Two million a year are needed of the part that leads a 6 to 13 mm cable through an enclosure wall up to 7 mm thick (tapped M20 x 1.5, or a 20.2 to 20.5 mm hole with a 5 mm locknut), seals there on a 19.5 x 1.5 mm O-ring against water at 5 bar, and presses a rubber sleeve onto the cable. Measured from the wall's outer face, the sleeve stands from 16.5 to 30 mm; it is 17.1 mm outside and 13.2 mm in bore, and its lowest 2.4 mm are bevelled inside at 15 degrees, to 14.5 mm at the bottom. A nut with a Tr 22 x 1.5 thread, 20.5 mm across its crests, is screwed down from a rim height of 14.5 mm to a stop at 6.5 mm with up to 950 N; its inner cone, 33 degrees to the axis, narrows from 20.4 mm, 13.8 mm above the rim, to 13.5 mm, and a 24 mm spanner holds this part meanwhile.

The sleeve must shrink evenly under a descending cone, so the top is a crown of twelve fingers, 10 mm long and 20.2 mm across, which passes the nut's crests. Their slots are slanted, so the fingers overlap as they close and leave only narrow gaps for rubber. Each swells from a root at most 0.65 mm thick, which bends, to a wedge-shaped head up to 1.3 mm thick.

Unfilled PA6 stands that bending, and injection moulding forms crown and threads in one piece. The slots are open upward for the core's blades.

Below the slots, a seat 2 mm deep round a 15 degree lip pinches the sleeve's foot by 0.35 mm; two vents let the air out. Under the flange a groove 1.1 mm deep squeezes the O-ring by a quarter once the flange lands.

The hexagon is 23.9 mm across flats, and its top is the nut's stop. Pockets 2.2 mm deep even out its wall. The entry thread is 15 mm long, for wall, locknut and lead-in.

The model, in build123d:

```python
"""Body. z = 0 is the tip of the entry thread; the wall's outer face is at z = 15, and the crown points up."""

import math
from build123d import *

FLATS, CORNERS = 23.9, 27  # a tenth under spanner size 24, ISO 272
DRAFT = 0.5
PITCH, THREAD_DEPTH = 1.5, 0.85  # both threads, right hand
THREAD_PLAY = 0.2  # taken off the diameter of both outside threads
CAP_THREAD_D = 22  # trapezoidal, Tr 22 x 1.5
ENTRY_D, ENTRY_L = 20, 15  # M20 x 1.5, EN 60423, tip to flange; for a tapped wall, or a 20.2 to 20.5 hole and a locknut sold apart
ENTRY_FORM = (30, 0.3, 0.1)  # flank angle, width of the root, radius at the crest: pitch diameter 18.9, class 6g
ENTRY_TURNS, ENTRY_START = 8, 0.4  # the thread runs on to the flange; its last turns are drawn plain and formed in the tool
PILOT_D, PILOT_L = 18, 1
RUN_IN_D, RUN_IN_L = 19, 6  # the first turns are lower, to start easily
FLANGE_T = 1.6
FLANGE_EDGE = 0.6  # chamfer under the rim; between it and the groove the flange bears on the wall
GROOVE_IN, GROOVE_OUT, GROOVE_DEPTH, GROOVE_R = 20, 24, 1.1, 0.4  # squeezes the O-ring by a quarter and is filled to four fifths
HEX_TOP, HEX_EDGE = 21.5, 0.3
POCKET_W, POCKET_H, POCKET_DEPTH, POCKET_R, POCKET_EDGE = 9.2, 3.3, 2.2, 0.5, 0.2
STEEP, SLOPED = 0.25, 3.9  # how far a pocket's end closes in; a sloped end lets a mould jaw leave at 60 degrees
NECK_D, NECK_H, NECK_R = 20, 2.1, 1
CAP_FORM = (15, 0.6, 0.15)  # leaves the nut's tooth 0.15 of play along the axis
CAP_TURNS, CAP_START = 5, 22.2  # the turns under the cap are drawn plain and formed in the tool
RUN_OUT = 0.2  # chamfer at the ends of the threads
ROOT_Z = 33.5  # top of the cap thread, where the fingers begin
MOUTH_D, BORE_D, BORE_L, THROAT_D = 15.2, 14.6, 26, 13.3
CABLE_LEAD = 0.3  # chamfer where the cable leaves the bore
SEAT_D, LIP_D, SEAT_DEPTH, LIP_ANGLE = 17.1, 14.1, 2, 15
VENTS, VENT_R, VENT_TURNED = 2, 0.3, 5
FINGERS, FINGER_L = 12, 10
CROWN_IN, CROWN_D = 17.2, 20.2
ROOT_T, SWELL, BACK_DRAFT = 0.65, 4.5, 4  # thickness at the root; the flat back leans out, and is turned so that the mould leaves it
FINGER_ROOT, FINGER_TIP = (-4.6, 0.05), (-4.5, -0.1)  # trailing and leading edge along the inner flat
FINGER_LAND, TIP_R, ROOT_R = 0.5, 0.9, 0.3


def slope(angle):
    return math.tan(math.radians(angle))


def circles(part, radius):
    return part.edges().filter_by(GeomType.CIRCLE).filter_by(lambda e: abs(e.radius - radius) < 0.01).sort_by(Axis.Z)


def threaded(profile, d, form, start, turns):
    """A round stud whose thread groove begins on -x at height start."""
    flank, root, crest_r = form
    crest = (d - THREAD_PLAY) / 2
    mouth, wing = root / 2 + THREAD_DEPTH * slope(flank), 0.48 * PITCH
    side = [(crest - THREAD_DEPTH, root / 2), (crest + 0.02, mouth), (crest + 0.02, wing), (d / 2 + 0.1, wing)]
    with BuildPart() as groove:
        with BuildLine():
            Helix(PITCH, PITCH, d / 2)
        with BuildSketch(Plane.XZ) as section:
            Polygon(*[(r, -z) for r, z in side], *reversed(side), align=None)
            fillet(section.vertices().filter_by(lambda v: abs(abs(v.Y) - mouth) < 0.001), crest_r)
        sweep(is_frenet=True)
    with BuildPart() as stud:
        with BuildSketch(Plane.XZ):
            Polygon(*profile, align=None)
        revolve(axis=Axis.Z)
        for turn in range(turns):
            with Locations(Pos(Z=start + turn * PITCH) * Rot(Z=180)):
                add(groove.part, mode=Mode.SUBTRACT)
    return stud.part


def relief():
    """The wedge that thins the finger on +x toward its root; its corner runs up beside the leading bevel."""
    back, outside, bevel = CROWN_IN / 2 + ROOT_T, CAP_THREAD_D / 2, slope(360 / FINGERS)
    lead, trail = FINGER_ROOT[1] + 0.05 - (ROOT_T - FINGER_LAND) / bevel, FINGER_ROOT[0] - 1
    with BuildPart() as wedge:
        with BuildSketch(Plane.XY.offset(ROOT_Z)):
            Polygon((back, lead), (back - (lead - trail) * slope(BACK_DRAFT), trail), (outside, trail), (outside, lead), align=None)
        extrude(amount=2 * FINGER_L, dir=(slope(SWELL), -slope(SWELL) / bevel, 1))
        fillet(wedge.edges().group_by(Axis.Z)[0].sort_by(Axis.X)[0], ROOT_R)
    return wedge.part


def crown(top):
    """The outside of the finger crown: round at the heads, relieved behind each finger."""
    with BuildPart() as envelope:
        with BuildSketch(Plane.XY.offset(ROOT_Z)):
            Circle(CROWN_D / 2)
        extrude(amount=top - ROOT_Z)
        fillet(circles(envelope, CROWN_D / 2)[-1], TIP_R)
        with PolarLocations(0, FINGERS):
            add(relief(), mode=Mode.SUBTRACT)
    return envelope.part


def finger():
    """The finger on +x: flat inside, its leading edge bevelled to ride under the next one."""
    top, inner, blank = ROOT_Z + FINGER_L, CROWN_IN / 2, CROWN_D / 2 + RUN_OUT
    with BuildPart() as leaf:
        for z, flat, (trail, lead) in ((ROOT_Z, inner, FINGER_ROOT), (top, inner + FINGER_L * slope(DRAFT), FINGER_TIP)):
            bevel = (blank - flat - FINGER_LAND) / slope(360 / FINGERS)
            with BuildSketch(Plane.XY.offset(z)):
                Polygon((flat, trail), (blank, trail), (blank, lead - bevel), (flat + FINGER_LAND, lead), (flat, lead), align=None)
        loft()
        add(crown(top), mode=Mode.INTERSECT)
    return leaf.part


def pocket(left, right):
    """The pocket in a flat that faces +x; its ends close in by left and right."""
    middle = (ENTRY_L + FLANGE_T + HEX_TOP) / 2
    with BuildPart() as core:
        with BuildSketch(Plane.YZ.offset(FLATS / 2)), Locations((0, middle)):
            RectangleRounded(POCKET_W, POCKET_H, POCKET_R)
        with BuildSketch(Plane.YZ.offset(FLATS / 2 - POCKET_DEPTH)), Locations(((left - right) / 2, middle)):
            RectangleRounded(POCKET_W - left - right, POCKET_H - 2 * STEEP, POCKET_R)
        loft()
    return core.part


entry, upper, neck, pilot = (ENTRY_D - THREAD_PLAY) / 2, (CAP_THREAD_D - THREAD_PLAY) / 2, NECK_D / 2, PILOT_D / 2
neck_top, floor, seat, lip = HEX_TOP + NECK_H, ROOT_Z - SEAT_DEPTH, SEAT_D / 2, LIP_D / 2
with BuildPart() as body:
    # hexagon on its flange
    with BuildSketch(Plane.XY.offset(ENTRY_L)):
        RegularPolygon(FLATS / 2, 6, major_radius=False)
        Circle(CORNERS / 2, mode=Mode.INTERSECT)
    extrude(amount=HEX_TOP - ENTRY_L)
    fillet(body.faces().sort_by(Axis.Z)[-1].edges(), HEX_EDGE)
    with BuildSketch(Plane.XY.offset(ENTRY_L)):
        Circle(CORNERS / 2)
    extrude(amount=FLANGE_T)
    chamfer(body.faces().sort_by(Axis.Z)[0].edges(), FLANGE_EDGE)
    # pockets in opposite pairs
    for angle, ends in ((30, (STEEP, SLOPED)), (90, (STEEP, STEEP)), (150, (SLOPED, SLOPED))):
        with PolarLocations(0, 2, start_angle=angle):
            add(pocket(*ends), mode=Mode.SUBTRACT)
    fillet([edge for flat in body.faces() for mouth in flat.inner_wires() for edge in mouth.edges()], POCKET_EDGE)
    # neck
    with BuildSketch(Plane.XY.offset(HEX_TOP)):
        Circle(neck)
    extrude(amount=NECK_H)
    fillet(circles(body, neck)[0], NECK_R)
    # O-ring groove
    with BuildSketch(Plane.XZ), Locations(((GROOVE_IN + GROOVE_OUT) / 4, ENTRY_L)):
        RectangleRounded((GROOVE_OUT - GROOVE_IN) / 2, 2 * GROOVE_DEPTH, GROOVE_R)
    revolve(axis=Axis.Z, mode=Mode.SUBTRACT)
    # entry thread
    blank = [(0, 0), (pilot, 0), (pilot, PILOT_L), (RUN_IN_D / 2, PILOT_L + RUN_OUT), (entry, RUN_IN_L), (entry, ENTRY_L), (0, ENTRY_L)]
    add(threaded(blank, ENTRY_D, ENTRY_FORM, ENTRY_START, ENTRY_TURNS))
    # cap thread
    blank = [(0, neck_top), (neck, neck_top), (upper, neck_top + RUN_OUT), (upper, ROOT_Z - RUN_OUT), (CROWN_D / 2 + RUN_OUT, ROOT_Z), (0, ROOT_Z)]
    add(threaded(blank, CAP_THREAD_D, CAP_FORM, CAP_START, CAP_TURNS), rotation=(0, 0, 180))
    # bore and seal seat
    with BuildSketch(Plane.XZ):
        Polygon((0, 0), (MOUTH_D / 2, 0), (BORE_D / 2, BORE_L), (THROAT_D / 2, floor), (THROAT_D / 2, ROOT_Z), (0, ROOT_Z), align=None)
        Polygon((lip + SEAT_DEPTH * slope(LIP_ANGLE), floor), (seat - SEAT_DEPTH * slope(DRAFT), floor), (seat, ROOT_Z), (lip, ROOT_Z), align=None)
    revolve(axis=Axis.Z, mode=Mode.SUBTRACT)
    chamfer(circles(body, MOUTH_D / 2)[0], CABLE_LEAD)
    with BuildSketch(Plane.XY.offset(floor)), PolarLocations(seat, VENTS, start_angle=VENT_TURNED):
        Circle(VENT_R)
    extrude(amount=SEAT_DEPTH, mode=Mode.SUBTRACT)
    # finger crown
    with PolarLocations(0, FINGERS):
        add(finger())

result = body.part
```
